Please design the lid of a 400 V power module; 40,000 a year. The datum is the centre of the mounting face, z up.

- Housing: rim at z 20, 93.3 x 33.5 mm, with a rebate inside it, 90.8 x 31.8 mm and 2.7 deep. Screw recesses 13 mm wide run in from both ends to x ±33.5.
- Resin: wet to z 19 when the lid goes on; sets at 130 °C.
- Terminals: three upright strips, 14.1 x 1.5 mm, at x -23, 0, 23 and y -13.5, 13.5, -13.5. They are later folded, inside radius 1.2 mm and underside at z 28, over M6 nuts at y 0. Creepage between them: 14 mm.
- Nuts: 10 mm across flats, 5.2 high, tightened to 5 N·m. Screw tips reach z 18.3.
- Busbars: underside z 29.5.
- Tabs: four, 0.8 mm along x and 2.8 mm along y, at x 37.4 and 42, y ±11.8, tops at z 29.5. Push-on receptacles need 7 mm free.

Seven conductors must find their way through this lid, and three nuts must not turn in it. It is injection moulded in flame-retardant PBT with 30% glass, since it carries bare live parts. It suits a straight pull; outer walls, bosses and wells have 1° of draft.

A 2.5 mm lip dips 1.5 mm into the resin, which bonds the lid. Slots clear the terminals by 0.35 mm a side, and 35° funnels below guide terminals and tabs in. The slots' inner rims are rounded to 1.2 mm for the fold.

Hexagon pockets, 10.2 mm across flats at the floor, hold the nuts. They are 5.4 mm deep, so the screw clamps only metal. Whether they bear 5 N·m is to be tested. Blind wells clear the screw tips by 1 mm and keep resin out.

Two grooves and a rib stretch the surface path between the folded heads from 8.9 to 15.6 mm straight across; round the rib's ends it is to be tested. The rib stops at z 29.2, under the busbars. The tab wells' floors at z 21.5 leave 8 mm free.

The part in FreeCAD (millimetres):

```python
"""Cover."""

import math
import FreeCAD as App
import Part
from FreeCAD import Vector

LENGTH, WIDTH, CORNER_R, EDGE_R = 94, 34.2, 1, 0.3
FIXING_PITCH = 80
TERMINAL_PITCH = 23
DRAFT = 1
SLOPE = math.tan(math.radians(DRAFT))
PLAY = 0.1
SLOT_PLAY = 0.35
INSIDE_R, INSIDE_CORNER_R = 0.4, 0.6
FUNNEL_ANGLE, FUNNEL_H = 35, 1.2  # lead-ins under the cover's slots
RECESS_W = 13  # at the seam
SEAM_Z = 20
DECK_Z = 26.8
SEAT_Z = 28
BARRIER_Z = 29.2
SKIRT_Z = 0.3  # the base stands proud of the housing
SEAM_L, SEAM_W = (size - 2 * (SEAM_Z - SKIRT_Z) * SLOPE for size in (LENGTH, WIDTH))
LEDGE = 0.4  # the seam is a ledge at the ends; along the sides it is flush
COVER_L = SEAM_L - 2 * LEDGE
SEATS_L, BARRIER_W, GROOVE_W = 64, 1.6, 1.5
COVER_WALL = 1.9
CEILING_Z = 25
LIP_INSET, LIP_H = 1.05, 2.5  # the cover's lip inside the housing's rim
ROOM_END = 32.8  # where the hollow under the cover stops at the shrouds
TERMINAL_T = 1.5
TERMINAL_R = 1.2
HEAD_W = 14.1
LEG_Y = -13.5
NUT_AF, NUT_H, POCKET_PLAY, BOSS_WALL, WELL_D, WELL_PLAY = 10, 5.2, 0.2, 1.6, 7, 1
SCREW_L = 14  # fills the nut through a lug 4 thick
WASHER_T = 1.2
SPRING_T = 1.6
TOP_Z = SEAT_Z + TERMINAL_T
SCREW_Z = TOP_Z + WASHER_T + SPRING_T
TAB_W = 2.8
TAB_T = 0.8
TAB_L = 8
TAB_X, TAB_Y, TAB_PITCH = 39.7, 11.8, 4.6
SHROUD_X, SHROUD_L, SHROUD_W = 33.3, 10.2, 6.5  # where it starts, and its opening
TERMINAL_XS = [-TERMINAL_PITCH, 0, TERMINAL_PITCH]
TERMINALS = list(zip(TERMINAL_XS, (1, -1, 1)))  # the middle one is turned round
TAB_XYS = [(TAB_X + k * TAB_PITCH / 2, side * TAB_Y) for side in (-1, 1) for k in (-1, 1)]
ARC_MID = 1 - math.sqrt(0.5)  # from a corner's sides to the middle of its arc, per radius


def prism(points, along):
    """A polygon, extruded"""
    return Part.Face(Part.makePolygon(points + points[:1])).extrude(along)


def loft(bottom, top):
    """A drafted solid between two outlines"""
    return Part.makeLoft([bottom, top], True, True)


def rounded(half, z, x=0, y=0):
    """Arcs and lines in turn, through the points of one half and then the same points turned by 180 degrees"""
    points = [Vector(x + s * px, y + s * py, z) for s in (1, -1) for px, py in half]
    edges = []
    for i in range(0, len(points), 3):
        start, middle, end = points[i:i + 3]
        edges.append(Part.Arc(start, middle, end).toShape())
        edges.append(Part.LineSegment(end, points[(i + 3) % len(points)]).toShape())
    return Part.Wire(edges)


def rectangle(x, y, z, length, width):
    a, b = length / 2, width / 2
    corners = [(-a, -b), (a, -b), (a, b), (-a, b), (-a, -b)]
    return Part.makePolygon([Vector(x + px, y + py, z) for px, py in corners])


def rounded_rectangle(x, y, z, length, width, r):
    a, b, m = length / 2, width / 2, r * ARC_MID
    return rounded([
        (a - r, -b), (a - m, m - b), (a, r - b),
        (a, b - r), (a - m, b - m), (a - r, b),
    ], z, x, y)


def hexagon(x, z, inner_r):
    """A hexagon with flats towards -x and +x"""
    r = inner_r / math.cos(math.radians(30))
    angles = [math.radians(30 + 60 * k) for k in range(6)]
    points = [Vector(x + r * math.cos(a), r * math.sin(a), z) for a in angles]
    return Part.makePolygon(points + points[:1])


def plan(z, length, inset=0, draft=0):
    """The case's outline at height z, with a screw recess at each end; inset is counted from its outside at the seam."""
    a = length / 2 - inset - draft
    b = SEAM_W / 2 - inset - draft
    r = max(CORNER_R - inset, INSIDE_CORNER_R) - draft
    m = r * ARC_MID
    c = FIXING_PITCH / 2
    w = RECESS_W / 2 + inset + draft
    return rounded([
        (a - r, -b), (a - m, m - b), (a, r - b),
        (a, -w - r), (a - m, -w - m), (a - r, -w),
        (c, -w), (c - w, 0), (c, w),
        (a - r, w), (a - m, w + m), (a, w + r),
        (a, b - r), (a - m, b - m), (a - r, b),
    ], z)


def cover_room():
    """The hollow under the cover, which stops short of the shrouds, and the funnels that lead terminals and tabs into their slots"""
    flare = FUNNEL_H * math.tan(math.radians(FUNNEL_ANGLE))
    draft = (CEILING_Z - SEAM_Z) * SLOPE
    room = loft(plan(SEAM_Z, COVER_L, COVER_WALL), plan(CEILING_Z, COVER_L, COVER_WALL, draft))
    room = room.cut(prism([
        Vector(ROOM_END, -WIDTH / 2, SEAM_Z),
        Vector(LENGTH, -WIDTH / 2, SEAM_Z),
        Vector(LENGTH, -WIDTH / 2, CEILING_Z),
        Vector(ROOM_END - draft, -WIDTH / 2, CEILING_Z),
    ], Vector(0, WIDTH, 0)))
    room = room.makeFillet(INSIDE_R, [e for e in room.Edges if e.BoundBox.ZMin > CEILING_Z - PLAY])

    funnels = []
    length = HEAD_W + 2 * (SLOT_PLAY + flare)
    width = TERMINAL_T + 2 * SLOT_PLAY + flare
    for x, side in TERMINALS:
        y = side * (LEG_Y + flare / 2)
        funnels.append(loft(
            rectangle(x, y, CEILING_Z, length, width),
            rectangle(x, y, CEILING_Z + FUNNEL_H, length - 2 * flare, width - 2 * flare)))
        funnels.append(Part.makeBox(
            length, width, INSIDE_R, Vector(x - length / 2, y - width / 2, CEILING_Z - INSIDE_R)))

    tab_z = TOP_Z - TAB_L
    tab_flare = (tab_z - SEAM_Z) * math.tan(math.radians(FUNNEL_ANGLE))
    length = TAB_T + 2 * SLOT_PLAY
    width = TAB_W + 2 * SLOT_PLAY
    for x, y in TAB_XYS:
        funnels.append(loft(
            rectangle(x, y, SEAM_Z, length + 2 * tab_flare, width + 2 * tab_flare),
            rectangle(x, y, tab_z, length, width)))
    return room.multiFuse(funnels).removeSplitter()


def terminal_slot(x, side):
    """A slot for a terminal, rounded where this is folded over"""
    near = LEG_Y + TERMINAL_T / 2 + SLOT_PLAY
    far = LEG_Y - TERMINAL_T / 2 - SLOT_PLAY
    length = HEAD_W + 2 * SLOT_PLAY
    m = TERMINAL_R * ARC_MID
    a, b, c, d, e, f = [Vector(x - length / 2, side * y, z) for y, z in [
        (near, CEILING_Z), (far, CEILING_Z), (far, SEAT_Z),
        (near + TERMINAL_R, SEAT_Z), (near + m, SEAT_Z - m), (near, SEAT_Z - TERMINAL_R),
    ]]
    outline = Part.Wire([
        Part.LineSegment(a, b).toShape(),
        Part.LineSegment(b, c).toShape(),
        Part.LineSegment(c, d).toShape(),
        Part.Arc(d, e, f).toShape(),
        Part.LineSegment(f, a).toShape(),
    ])
    return Part.Face(outline).extrude(Vector(length, 0, 0))


def make_cover():
    pocket_z = SEAT_Z - NUT_H - POCKET_PLAY
    well_z = SCREW_Z - SCREW_L - WELL_PLAY
    pocket = (NUT_AF + POCKET_PLAY) / 2
    cover = loft(plan(SEAM_Z, COVER_L), plan(BARRIER_Z, COVER_L, 0, (BARRIER_Z - SEAM_Z) * SLOPE))

    # Above the deck stand three seats, two barriers between grooves, and the shrouds
    silhouette = [(-LENGTH / 2, 0), (-LENGTH / 2, DECK_Z), (-SEATS_L / 2, DECK_Z), (-SEATS_L / 2, SEAT_Z)]
    barrier = BARRIER_W / 2
    groove = barrier + GROOVE_W
    for x in (-TERMINAL_PITCH / 2, TERMINAL_PITCH / 2):
        silhouette += [
            (x - groove, SEAT_Z), (x - groove, DECK_Z), (x - barrier, DECK_Z), (x - barrier, BARRIER_Z),
            (x + barrier, BARRIER_Z), (x + barrier, DECK_Z), (x + groove, DECK_Z), (x + groove, SEAT_Z),
        ]
    silhouette += [
        (SEATS_L / 2, SEAT_Z), (SEATS_L / 2, DECK_Z), (SHROUD_X, DECK_Z), (SHROUD_X, SEAT_Z),
        (LENGTH / 2, SEAT_Z), (LENGTH / 2, 0),
    ]
    cover = cover.common(prism([Vector(x, -WIDTH, z) for x, z in silhouette], Vector(0, 2 * WIDTH, 0)))
    low = RECESS_W / 2 + (DECK_Z - SEAM_Z) * SLOPE
    high = RECESS_W / 2 + (BARRIER_Z - SEAM_Z) * SLOPE
    between = [(-low, DECK_Z), (low, DECK_Z), (high, BARRIER_Z), (-high, BARRIER_Z)]
    cover = cover.cut(prism([Vector(SEATS_L / 2 + PLAY, y, z) for y, z in between], Vector(LENGTH, 0, 0)))
    cover = cover.removeSplitter()
    tops = [e for e in cover.Edges if e.BoundBox.ZMin > SEAT_Z - PLAY]
    nose = [e for e in cover.Edges
            if abs(e.CenterOfMass.z - DECK_Z) < PLAY and e.CenterOfMass.x < -SEATS_L / 2 - PLAY]
    cover = cover.makeFillet(EDGE_R, tops + nose)
    cover = cover.cut(cover_room())

    # Lip, which dips into the epoxy
    down = Vector(0, 0, -LIP_H)
    lip = Part.Face(plan(SEAM_Z, COVER_L, LIP_INSET)).extrude(down)
    lip = lip.cut(Part.Face(plan(SEAM_Z, COVER_L, COVER_WALL)).extrude(down))

    # Bosses with the nuts' pockets, and blind wells for the screws' tips
    bosses, hollows = [], []
    boss_z = pocket_z - BOSS_WALL
    well_h = pocket_z - well_z
    for x in TERMINAL_XS:
        bosses.append(loft(
            hexagon(x, boss_z, pocket + BOSS_WALL - (CEILING_Z - boss_z) * SLOPE),
            hexagon(x, CEILING_Z, pocket + BOSS_WALL)))
        r = WELL_D / 2 + BOSS_WALL
        bosses.append(Part.makeCone(r - well_h * SLOPE, r, well_h, Vector(x, 0, well_z - BOSS_WALL)))
        hollows.append(loft(
            hexagon(x, pocket_z, pocket),
            hexagon(x, SEAT_Z, pocket + (SEAT_Z - pocket_z) * SLOPE)))
        r = WELL_D / 2
        hollows.append(Part.makeCone(r - well_h * SLOPE, r, well_h, Vector(x, 0, well_z)))
    cover = cover.multiFuse([lip] + bosses).removeSplitter()
    for hollow in hollows:
        cover = cover.cut(hollow)

    # Slots for the terminals, rounded where these are folded over
    for x, side in TERMINALS:
        cover = cover.cut(terminal_slot(x, side))

    # Wells of the shrouds
    bottom_z = TOP_Z - TAB_L
    draft = (SEAT_Z - bottom_z) * SLOPE
    for y in (-TAB_Y, TAB_Y):
        cover = cover.cut(loft(
            rounded_rectangle(TAB_X, y, bottom_z, SHROUD_L - 2 * draft, SHROUD_W - 2 * draft, INSIDE_R - draft),
            rounded_rectangle(TAB_X, y, SEAT_Z, SHROUD_L, SHROUD_W, INSIDE_R)))
    return cover.removeSplitter()


result = make_cover()
Part.show(result)
```
